In a pipette, a 4 mm ground piston slides through an O-ring of 1 mm cord that must stay exactly where it is, because any shift of the ring changes the measured volume. The ring lies on the floor of a gland 5.73 mm in diameter and 2.5 mm high, above which the bore widens slowly; this part goes on top of it, passes on the push of the piston's return spring (5.3 mm outside, 4.4 mm inside, 3 to 6 N) and helps to guide the piston over its 21 mm of travel. Hundreds of strokes a day, a little grease, sample vapour and steam at 121 °C are what it has to live with, and a year's production takes 60,000.

The spring's open end would dig into a soft ring, so a flat, rigid bush has to spread its push. It also rubs on the piston at every stroke. PEEK does that without scratching the ground steel, and takes steam and vapour.

Outside it is 5.63 mm, 0.05 mm a side less than the gland, so it follows the ring down freely. The 4.1 mm bore has the same play on the piston, which leaves the ring hardly a gap to creep into there. The wall of about 0.77 mm lies under the spring's wire nearly all round.

It is 2 mm high. With 0.1 mm of play it can then tilt by 3° at most; at half the height it would be about 5°. It also stands 0.5 mm out of the gland.

At this number it is moulded. A flat, 0.4 mm deep on one side, takes the gate, so that its mark can't scrape the gland.

The model, in build123d:

```python
"""Seal bush."""

from math import radians, tan
from build123d import *

BASE = (Align.CENTER, Align.CENTER, Align.MIN)
DRAFT = 0.6
PLAY = 0.1
PISTON_D = 4
GLAND_D = 5.73
BUSH_H = 2
BUSH_FLAT = 0.4  # keeps the bush's gate mark off the gland


def post(d, z0, z1, mode=Mode.ADD, draft=DRAFT):
    """A round of diameter d at z0 that narrows toward z1."""
    radii = (d / 2, d / 2 - abs(z1 - z0) * tan(radians(draft)))[::1 if z1 > z0 else -1]
    with Locations((0, 0, min(z0, z1))):
        if draft:
            Cone(*radii, abs(z1 - z0), align=BASE, mode=mode)
        else:
            Cylinder(d / 2, abs(z1 - z0), align=BASE, mode=mode)


with BuildPart() as bush:
    post(GLAND_D - PLAY, 0, BUSH_H, draft=0)
    post(PISTON_D + PLAY, 0, BUSH_H, Mode.SUBTRACT, 0)
    split(bisect_by=Plane.YZ.offset((GLAND_D - PLAY) / 2 - BUSH_FLAT), keep=Keep.BOTTOM)

result = bush.part
```
